Four of these hang the spray tank under the drone's hub. Full, with its pumps, the tank weighs 35 kg. Design for a landing at 5 g downward, or 1 g sideways, shared equally: 430 N of pull or 86 N across on each.

Start from the top of the stainless steel washer on the tank's boss: 18 mm across, 6.4 mm bore, 1.6 mm thick. Under it the boss, which is HDPE, has a blind M6 thread in a moulded-in brass insert, 12 mm deep. The underside of the hub's laminate plate is 111.4 mm above the datum, on the same axis. It has a 6.6 mm hole, and a stainless M6 screw comes down through it and reaches 12.5 mm below the plate. Whoever fits the part has to tighten it into the tank first, with an ordinary spanner. It gets soaked in spray. 800 a year.

The pull is easy to carry; the sideways load sizes the part. Held at both ends, the rod bends with 86 × 111.4 / 2 = 4,800 N mm. The weakest section of the 10 mm rod is at its spanner flats, with a modulus of 83 mm³: 4,800 / 83 = 58 MPa, comfortable for 7075-T6. All its main features are round, so it is turned from bar.

- **Bottom:** a 12 mm M6 stud goes through the washer and 10.4 mm into the boss without touching its end. A 4.6 mm relief lets the shoulder seat; at 430 N it carries 26 MPa. Sideways, a loose stud would bend there with 4,800 / 9.6 = 500 MPa, about its yield, so the shoulder must stay shut on the washer. With 38 mm² of contact and a modulus of 62 mm³, that takes 4,800 × 38 / 62 = 2,900 N. Tighten the stud to 5 N m, 50 N at 100 mm along the spanner: this clamps with about 4,200 N and puts 250 MPa in the relief. It lasts only if the washer bears on the brass insert. On the boss's HDPE, with 220 mm² under the washer, it would press with 4,200 / 220 = 19 MPa, and the plastic would creep until the stud was loose. So check before fitting that the insert's end is flush with the boss or slightly proud, and reject a boss where it lies deeper.
- **Top:** the rod widens to 15 mm and then to a flange 24 mm across and 3 mm thick. The flange spreads the bending over the laminate, where a bare 10 mm end would dig in. The M6 thread is 14 mm deep, 1.5 mm more than the screw needs.
- **Spanner:** two flats, 8 mm apart and 8 mm high, sit just above the washer.
- **Spray:** bare 7075-T6, when wet, would corrode against the brass insert and the stainless washer and screw. So the part is anodised all over, about 10 µm thick, and sealed. Half of the film grows outward, which takes 4 × 5 = 20 µm from the play of each M6 thread; a standard 6g thread in a 6H one has at least 26 µm, so both still fit. Both threads are fitted with thread lock, which also keeps the spray out. Choose a grade that sets on stainless steel and anodised aluminium, for some need an activator there.

The model, in CadQuery:

```python
"""Hanger, of 7075-T6, anodised all over to 0.01 mm and sealed."""

import cadquery as cq

ARM_Z = 600
HUB_T = 4
HUB_H = 60  # between the plates
FLOOR_Z = ARM_Z - HUB_H / 2
UNDER_Z = FLOOR_Z - HUB_T
TANK_TOP = 450
BOSS_H = 3
HANGER_D, HANGER_STUD, HANGER_THREAD, HANGER_WASHER_T = 10, 12, 14, 1.6
HANGER_HEAD = [(HANGER_D, 24), (15, 8), (24, 3), (24, 0)]  # diameter, and depth under the plate: the flange takes side loads
HANGER_FLATS, HANGER_FLATS_H = 8, 8
HANGER_RELIEF = (4.6, 2)

HANGER_Z = TANK_TOP + BOSS_H + HANGER_WASHER_T
HANGER_L = UNDER_Z - HANGER_Z


def hanger_blank():
    profile = [
        (0, -HANGER_STUD),
        (6 / 2, -HANGER_STUD),  # M6 stud with its relief
        (6 / 2, -HANGER_RELIEF[1]),
        (HANGER_RELIEF[0] / 2, -HANGER_RELIEF[1]),
        (HANGER_RELIEF[0] / 2, 0),
        (HANGER_D / 2, 0),
        *[(d / 2, HANGER_L - depth) for d, depth in HANGER_HEAD],
        (0, HANGER_L),
    ]
    return (
        cq.Workplane("XZ")
        .polyline(profile)
        .close()
        .revolve(360, (0, 0), (0, 1))
        .faces("<Z or >Z")
        .edges()
        .chamfer(0.5)
        .faces(">Z")
        .workplane(origin=(0, 0, HANGER_L))
        .hole(6, HANGER_THREAD)  # M6
    )


flats = (
    cq.Workplane("XY")
    .rarray(1, HANGER_FLATS + HANGER_D, 1, 2)
    .rect(2 * HANGER_D, HANGER_D)
    .extrude(HANGER_FLATS_H)
)

result = hanger_blank().cut(flats)
```
